- Job: insulate one slot of a 48 V motor's stator from its coils, which a needle winds through the slot's mouth.
- Slot, measured outward from the motor's axis: mouth 2.4 mm wide; backs of the tooth tips from 16.25 to 16.5, where the slot is 4.7 wide; straight flanks to a floor at 26.3, 9.95 wide, corners R0.55. The stack is 33 long.
- At both ends moulded caps sit on the teeth. Their outer wall bridges the slot 1.7 above the stack, so the insulation may stand out that far and should lap beside the caps.
- A flat strip 3.9 wide slides in at 16.7 to close the mouth and needs something to rest behind.
- Up to 0.3 mm may be lost on each flank; more costs copper.
- Winding at up to 120 °C, varnished afterwards.
- 60,000 a year.

Polyester film insulates 48 V easily at 0.25 mm and stays inside the 0.3 mm allowed on each flank. It is cut from the roll by laser and folded hot over a form, so it keeps the slot's shape while the needle works.

The section is a U with two lips. The U follows the floor and flanks with the slot's own R0.55. The lips turn in behind the tooth tips and stop 0.05 mm short of the mouth's edges: the backs of the tips are covered, and the needle keeps its full 2.4 mm. They also give the closing strip its seat.

The liner is 35.8 mm long, so a cuff of 1.4 mm stands out at each end. That covers the sharp edge of the stack, laps beside the caps and leaves 0.3 mm under the bridging wall.

The model, in OpenSCAD:

```openscad
// Slot liner. Film folded to a U with two lips; it lies as the slot along x does.

$fn = 96;

SHEET_T = 0.5;
SHEETS = 66;
STACK = SHEET_T * SHEETS;
TEETH = 12;
TOOTH_W = 4;
TOOTH_ROOT = 16.55;
SLOT_MOUTH = 2.4;  // the mouth passes a winding needle of 1.6
SLOT_LIP = 16.25;
SLOT_FLOOR = 26.3;
SLOT_R = 0.55;
LINER_T = 0.25;
LINER_SHORT = 0.05;
CUFF = 1.4;  // the cuffs stand out of the stack and lap over the insulators
HALF_PITCH = 180 / TEETH;
LINER_L = STACK + 2 * CUFF;

// One side of the slot that lies along x: lip, root of the tooth's tip, floor.
function side(x) = x * tan(HALF_PITCH) - TOOTH_W / 2 / cos(HALF_PITCH);
root_x = TOOTH_ROOT * cos(HALF_PITCH) + TOOTH_W / 2 * sin(HALF_PITCH);
lip = [SLOT_LIP, SLOT_MOUTH / 2];
root = [root_x, side(root_x)];
floor_corner = [SLOT_FLOOR, side(SLOT_FLOOR)];
lip_angle = atan2(root.y - lip.y, root.x - lip.x);

function polar(r, a) = r * [cos(a), sin(a)];
function reverse(points) = [for (i = [len(points) - 1 : -1 : 0]) points[i]];

// Rounded right-hand bend at p, from heading a to heading b, at depth d in the film.
function bend(p, a, b, d) =
    let (
        centre = p + polar(SLOT_R / cos((a - b) / 2), (a + b) / 2 - 90),
        n = ceil($fn * (a - b) / 360)
    )
    [for (i = [0 : n]) centre + polar(SLOT_R - d, a + 90 - (a - b) * i / n)];

// From the liner's edge at the slot's mouth, behind the tooth's tip and along its flank, to the corner of the slot's floor.
function liner_side(d) = concat(
    [lip + polar(LINER_SHORT, lip_angle) + polar(d, lip_angle - 90)],
    bend(root, lip_angle, HALF_PITCH, d),
    bend(floor_corner, HALF_PITCH, -90, d)
);

// The whole U, from lip to lip.
function liner_line(d) =
    let (half = liner_side(d))
    concat(half, [for (p = reverse(half)) [p.x, -p.y]]);

module liner() {
    linear_extrude(height = LINER_L)
        polygon(concat(liner_line(0), reverse(liner_line(LINER_T))));
}

liner();
```
